Upper front of a 4U server chassis, above its ports and card slots. Datum: centre line, rack face, chassis underside; sizes in mm.

- Side walls: inner faces at ±216.3. Front wall: top edge 49 back, 121 up. The top cover's underside is 173.8 up; its front lip, 22.3 to 23.5 back, hangs down to 169.5, and the bend between them begins 172.6 up.
- Five card brackets rest 122.2 up. Their M3 screws come from above, 44 back, at -155.7, -135.4, -115.1, 135.4 and 155.7.
- Two doors close with M3 thumbscrews at ±193, 159.5 up; their rear faces lie 20.7 back. Their hinges fill ±170 to ±184, up to 160.5.
- A cable retainer closes with an M3 thumbscrew at 0, 140 up; its rear face lies 21.7 back there. Its two hinge arms, 24 x 1.2, pass rearward at ±20.5, 160.8 up.
- 3 mm rivets join it to the side walls, 34 back and 160.5 up; to the front wall's flanges behind the face, at ±163.3, 166 up; to a cage under the ledge, its top 121 up, at -60 and 80, 41 back; and to the bracket behind the face that holds the retainer's hinges, at ±42, 166 up, and at 0, 148 up.
- Loads are hand forces on screws and hinges.
- 3,000 a year.

Doors, retainer and card brackets all need a firm place to screw to, so one sheet provides it: 1.21 mm galvanised steel, punched on the turret and bent.

The face stands 23.5 mm back. Its foot bends rearward into a ledge that meets the front wall and carries the brackets. Five collars drawn down 1 mm give their screws 2.2 mm of M3 thread, where plain sheet would give 1.2.

Above the door hinges the face runs on outward, then drops and turns back along the side walls, where it is riveted. These wings hold the doors' strikes. The strikes are clinched standoffs in 4.2 mm holes, 4 mm long for the doors and 3 mm for the retainer, so each closes against metal.

Two slots, 24.6 x 1.8 mm, let the retainer's hinge arms through with 0.3 mm around them.

The wide face would flex, so two fields of 105 x 41.5 mm are sunk 4.5 mm, with the 45 degree walls that turret forming needs.

CAD program (FreeCAD, mm):

```python
"""Brow. The upper front, with two sunk blanks and the holes for the strikes of doors and retainer."""

import FreeCAD as App
import Part
from FreeCAD import Vector
from math import copysign, cos, radians, sin

T = 1.21
H, BEND = T / 2, 2 * T  # to the middle of the sheet; from an outer face to the start of its bend
RIVET_HOLE = 3.1
M3 = 3
CLINCH_HOLE = 4.2
COLLAR_H = 1
SIDES = (-1, 1)
TOP = 175
FRONT = 23.5
WALL = 217.5
INNER = WALL - T
EAVES = TOP - BEND
WALL_Y, CHEEK_X, LEDGE_Z = 49, 170, 121
SLOT_PITCH = 20.32
BRACKET_SCREW = 6.2
FRONT_SLOTS = [s * (135.4 + k * SLOT_PITCH) for s in SIDES for k in (0, 1)]
SIDEBAND_X = -135.4 + SLOT_PITCH
MESH_AF, MESH_PITCH = 2.75, 4
BLANK_X, BLANK_Z, BLANK_DEPTH = (52, 157), (127.5, 169), 4.5  # sloped walls
BROW_RIVETS, BRACKET_RIVETS = [(s * 163.3, 166) for s in SIDES], [(s * 42, 166) for s in SIDES] + [(0, 148)]
STRIP_Z = 154.8
BROW_END_RIVET = (34, 160.5)
KNUCKLE = 2.4
HINGE_L = 24
DOOR_Z = 83.5
HINGE_DZ = 65
DOOR_SCREW = (193, 76)
CAGE_TOP_RIVETS = [(-60, 41), (80, 41)]
FLAP_Z = 159
FLAP_HINGE_X = 20.5
FLAP_SCREW_Z = 140


def field(u0, u1, v0, v1, pitch=MESH_PITCH):
    """Staggered hole centres."""
    row = pitch * cos(radians(30))
    return [
        (u0 + (i + j % 2 / 2) * pitch, v0 + j * row)
        for j in range(int((v1 - v0) / row) + 1)
        for i in range(int((u1 - u0) / pitch + 1 - j % 2 / 2))
    ]


def bent(corner, tip, start, end):
    """Sheet around an outer corner, bent at an inside radius of one thickness."""
    (u, v), (p, q) = corner, tip
    a, b = copysign(T, p - u), copysign(T, q - v)
    k = cos(radians(45))

    def at(i, j):
        return Vector(u + i * a, v + j * b, start)

    outer = Part.Arc(at(0, 2), at(2 - 2 * k, 2 - 2 * k), at(2, 0)).toShape()
    inner = Part.Arc(at(2, 1), at(2 - k, 2 - k), at(1, 2)).toShape()
    leg_u = Part.makePolygon([at(2, 0), Vector(p, v, start), Vector(p, v + b, start), at(2, 1)])
    leg_v = Part.makePolygon([at(1, 2), Vector(u + a, q, start), Vector(u, q, start), at(0, 2)])
    profile = Part.Wire([outer] + leg_u.Edges + [inner] + leg_v.Edges)
    return Part.Face(profile).extrude(Vector(0, 0, end - start))


def rounded_rect(x, y, z, w, h, r):
    """Wire around (x, z) at the given y."""
    arcs = [
        [
            Vector(x + i * (w / 2 - r) + r * cos(radians(a)), y, z + j * (h / 2 - r) + r * sin(radians(a)))
            for a in (a0, a0 + 45, a0 + 90)
        ]
        for i, j, a0 in ((1, 1, 0), (-1, 1, 90), (-1, -1, 180), (1, -1, 270))
    ]
    edges = []
    for k, arc in enumerate(arcs):
        edges.append(Part.LineSegment(arcs[k - 1][2], arc[0]).toShape())
        edges.append(Part.Arc(*arc).toShape())
    return Part.Wire(edges)


def mound(start, height, u0, u1, v0, v1, r):
    """A rounded rectangle (r at the root) raised along y, with walls at 45 degrees."""
    w, h, inset = abs(u1 - u0), abs(v1 - v0), abs(height)
    x, z = (u0 + u1) / 2, (v0 + v1) / 2
    root = rounded_rect(x, start, z, w, h, r)
    crest = rounded_rect(x, start + height, z, w - 2 * inset, h - 2 * inset, r - inset)
    return Part.makeLoft([root, crest], True, True)


def emboss(body, face, height, *fields):
    """Fields (u0, u1, v0, v1, r at the root) raised from a face, with walls at 45 degrees."""
    body = body.fuse([mound(face, height, *edges) for edges in fields])
    return body.cut([mound(face - copysign(T, height), height, *edges) for edges in fields])


def front_holes(points, d):
    return [Part.makeCylinder(d / 2, T, Vector(u, FRONT, v), Vector(0, 1, 0)) for u, v in points]


x, leaf_z = CHEEK_X - 1.5, FLAP_Z + KNUCKLE - H

# Sheet
part = bent((FRONT, LEDGE_Z), (WALL_Y, EAVES), -x, x)
part = part.rotated(Vector(0, 0, 0), Vector(1, 1, 1), 120)  # x, y, z to y, z, x
ends = [
    bent((s * INNER, FRONT), (s * (CHEEK_X + 16), BROW_END_RIVET[0] + 7), STRIP_Z, EAVES) for s in SIDES
]
strip_bottom = DOOR_Z + HINGE_DZ + HINGE_L / 2 + 0.7
strip = Part.makeBox(2 * (CHEEK_X + 20), T, EAVES - strip_bottom, Vector(-CHEEK_X - 20, FRONT, strip_bottom))
part = part.fuse(ends + [strip]).removeSplitter()

# Blanks, and a low bead between the hinge slots
part = emboss(part, FRONT + T, BLANK_DEPTH, *[(s * BLANK_X[0], s * BLANK_X[1], *BLANK_Z, 5.5) for s in SIDES])
part = emboss(part, FRONT, -1, (-4.5, 4.5, FLAP_Z - 7, FLAP_Z + 6, 4.4))

# Drawn collars, tapped M3
collars = [(u, WALL_Y + T - BRACKET_SCREW) for u in FRONT_SLOTS + [SIDEBAND_X]]
part = part.fuse(
    [Part.makeCylinder((M3 + T) / 2, COLLAR_H, Vector(u, v, LEDGE_Z - COLLAR_H)) for u, v in collars]
)
part = part.cut(
    [Part.makeCylinder(M3 / 2, T + COLLAR_H, Vector(u, v, LEDGE_Z - COLLAR_H)) for u, v in collars]
)

# Holes for rivets and for the clinched strikes
holes = [Part.makeCylinder(RIVET_HOLE / 2, T, Vector(u, v, LEDGE_Z)) for u, v in CAGE_TOP_RIVETS]
holes.append(Part.makeCylinder(RIVET_HOLE / 2, 2 * INNER, Vector(-INNER, *BROW_END_RIVET), Vector(1, 0, 0)))
holes += front_holes(BROW_RIVETS + BRACKET_RIVETS, RIVET_HOLE)
holes += front_holes(
    [(0, FLAP_SCREW_Z)] + [(s * DOOR_SCREW[0], DOOR_Z + DOOR_SCREW[1]) for s in SIDES], CLINCH_HOLE
)
part = part.cut(holes)

# Hinge slots and mesh
slot_l, slot_h = HINGE_L + 2 * 0.3, T + 2 * 0.3
part = part.cut(
    [
        Part.makeBox(slot_l, T, slot_h, Vector(s * FLAP_HINGE_X - slot_l / 2, FRONT, leaf_z - slot_h / 2))
        for s in SIDES
    ]
)
corner_r = MESH_AF / 2 / cos(radians(30))
hexagon = [(corner_r * cos(radians(a)), corner_r * sin(radians(a))) for a in range(30, 390, 60)]
mesh = []
for u in (-FLAP_HINGE_X, FLAP_HINGE_X):
    for cx, cz in field(u - 12, u + 12, 164.7, 169) + field(u - 8, u + 8, 134, 142):
        outline = Part.makePolygon([Vector(cx + dx, FRONT, cz + dz) for dx, dz in hexagon + hexagon[:1]])
        mesh.append(Part.Face(outline).extrude(Vector(0, T, 0)))
part = part.cut(mesh)

result = part.removeSplitter()
Part.show(result)
```
